Two of these hang the drive frame of an indoor robot from its plastic deck, so we need 20 a year. Take the pivot axis at mid-width as origin, x along the axis, y ahead.

A flanged nylon bush, 20 mm outside and 18 long, presses in from one side; its flange is 26 mm across. On that side a swinging arm starts at x 11, 0.5 mm beyond the 1.5 mm thick flange. The deck's skin lies from z 50 to z 59. It is HDPE, which creeps, and has two 12.5 mm holes at y ±15. M6 screws come down through them from a steel plate on top. From z 30 to z 50 the block stands in a pocket with room for 22 × 52 mm.

In a turn on the spot the pivot takes up to 171 N along y, either way. The joint must stay tight for years.

Creep in the deck decides the shape. If the screws squeezed the skin, they would lose their tension, so two 12.6 mm bosses rise 9 mm through it and meet the steel plate on top. The clamp then runs metal on metal.

That keeps the screws tight, but not the block in the deck. Nothing clamps the skin, and a 12 mm boss in a 12.5 mm hole would let the block shift 0.25 mm either way whenever the 171 N reverses. So the bosses are 12.6 mm and press into the holes; a 0.5 mm chamfer at their tips leads them in, and the screws draw them home. Creep eases the press, but over two bosses and 8.5 mm of hole the 171 N makes only 0.8 N/mm², which HDPE bears for years.

171 N acting 50 mm below the skin makes 8.6 N m. Over screws 30 mm apart that is 285 N, while an M6 at 8 N m clamps with about 6.7 kN. The threads start at the boss tips and run 20 mm deep, and the drilled holes end well above the bore.

I mill the block from 6061-T6, 18 mm wide to match the bush. The wall round the 20 mm bore is 4 mm below and 7 mm at the sides; from 35 mm across at the axis the block spreads to 48 mm above, for a long footing on the deck. Outline and bore are cut in one set-up, and the bosses in another. A 0.5 mm chamfer leads the bush in.

The part in CadQuery (millimetres):

```python
"""Pivot block."""

import cadquery as cq

WHEEL_D = 140
AXLE_Z = WHEEL_D / 2
CASTER_H, CASTER_SEAT = 100, 4  # the usual mounting height of a 75 mm stem caster, sunk into the deck; the swing frame takes up 3 more or less
DECK_Z = CASTER_H - CASTER_SEAT  # the deck's lower edge above the floor
DECK_T = 29
SKIN = 9
PIVOT_Z = -4
LEAD_IN = 0.5
BLOCK_W, BLOCK_L, BLOCK_R, BLOCK_SHOULDER = 18, 48, 14, 25  # each pivot block stands in a cell of the deck, against its skin
BLOCK_TOP = DECK_Z + DECK_T - SKIN - AXLE_Z - PIVOT_Z
BLOCK_HOLES, BOSS_D, BLOCK_TAP = [(0, y) for y in (-15, 15)], 12.6, 20  # bosses press into the skin's 12.5 holes and carry the screws' clamp (8 N m)
PIVOT_BUSH = (16.2, 20)


def block_side():
    """A pivot block along its bore."""
    return cq.Workplane("YZ", origin=(-BLOCK_W / 2, 0, 0)).polyline([
        (-BLOCK_R, -BLOCK_R), (BLOCK_R, -BLOCK_R), (BLOCK_L / 2, BLOCK_SHOULDER), (BLOCK_L / 2, BLOCK_TOP),
        (-BLOCK_L / 2, BLOCK_TOP), (-BLOCK_L / 2, BLOCK_SHOULDER),
    ]).close()


block = (
    block_side().extrude(BLOCK_W)
    .faces(">X").workplane(origin=(0, 0, 0)).hole(PIVOT_BUSH[1])
    .edges("%CIRCLE").chamfer(LEAD_IN)
    .edges("|X").edges(">>Z[-2]").fillet(BLOCK_R)
    .edges("|X").edges("<Z").fillet(BLOCK_R - 4)
)

bosses = cq.Workplane("XY", origin=(0, 0, BLOCK_TOP)).pushPoints(BLOCK_HOLES).circle(BOSS_D / 2).extrude(SKIN)
block = (
    block.union(bosses)
    .faces(">Z").edges().chamfer(LEAD_IN)  # the tips of the bosses
    .faces(">Z").workplane(origin=(0, 0, 0))
    .pushPoints(BLOCK_HOLES).cboreHole(5, 6, BLOCK_TAP, BLOCK_TAP + 3)
)

result = block
```
